- Lever by which a pushrod swings a sailplane's rudder, 27° each way.
- Datum: the rudder's hinge axis; distances aft of it and out to the right.
- Rudder: hollow plastic, but solid round the slot; about 7.5 mm half thickness at the hinge, 7 mm at the slot's front end and 5.5 mm at its rear end. A slot in its right side takes the lever: 3.9 to 18.1 mm aft, floor 1 mm from the middle plane, 2.2 mm high.
- Pushrod runs fore and aft, 20 mm to the right of the axis, and ends in a spring clevis with a 2 mm pin and a 2.3 mm gap.
- Equal response left and right is needed.
- Force at the pin: up to 42 N with the servo stalled.
- Outside, in rain, sun and grass.
- Five a year.

Equal response both ways puts the eye exactly abeam of the hinge axis, 20 mm out. The slot starts only 3.9 mm behind the axis, so the lever leans forward from its foot to its eye.

It is laser cut from 2 mm phenolic laminate: flat, weatherproof, easy to glue, and thin enough for the clevis's 2.3 mm gap and the 2.2 mm slot.

The tab fills the slot, 14 mm long. As the rudder thins aft, it sits 6 mm deep in front and 4.5 mm at the rear, and its two broad faces carry the glue. Square across the leaning lever, from the front corner of its foot, the section is only 9.5 × 2 mm. With the servo stalled at full swing, 42 N passes 11.3 mm from the middle of that section. That is about 16 MPa, which the laminate bears several times over, so the glue in the rudder matters more than the lever. Straight edges run from the foot to touch a 3 mm radius round the eye, and the hole is 2.1 mm for the 2 mm pin.

CAD program (CadQuery, mm):

```python
"""Rudder horn. x points forward from the hinge axis; the horn stands out to the right, toward -y."""

import math
import cadquery as cq

ARM_T = 2
EYE = 3
PIN_HOLE = 2.1
RUDDER = [(-6, 7.5, 66), (208, 6.5, 42)]  # z, nose radius, chord behind the hinge
RUDDER_HORN = 20


def polar(length, degrees):
    return length * math.cos(math.radians(degrees)), length * math.sin(math.radians(degrees))


RUDDER_TAB = (-4, -18, 1)  # the horn's tab: x of its front and rear ends, and how far the slot's floor lies from the rudder's middle plane


def tangent(point, centre, radius, way):
    """Where a line from point touches the circle, on its left (way 1) or right (-1)."""
    reach = cq.Vector(*point) - cq.Vector(*centre)
    angle = math.degrees(math.atan2(reach.y, reach.x) - way * math.acos(radius / reach.Length))
    x, y = polar(radius, angle)
    return centre[0] + x, centre[1] + y


def horn(foot, tab, eye):
    """A horn with a tab for the slot, and an eye; its edges run to the eye from the first and last points of foot. Foot and tab are equally long here, so there are no shoulders."""
    ends = tangent(foot[0], eye, EYE, 1), tangent(foot[-1], eye, EYE, -1)
    outline = cq.Workplane("XY").moveTo(*ends[0])
    for point in [foot[0], *tab, *foot[1:], ends[1]]:
        outline = outline.lineTo(*point)
    return (
        outline.tangentArcPoint(ends[0], relative=False)
        .close()
        .moveTo(*eye)
        .circle(PIN_HOLE / 2)
        .extrude(ARM_T / 2, both=True)
    )


RUDDER_EYE = (0, -RUDDER_HORN)

front, back, floor = RUDDER_TAB

result = horn([(front, -RUDDER[0][1]), (back, -RUDDER[0][1])], [(front, -floor), (back, -floor)], RUDDER_EYE)
```
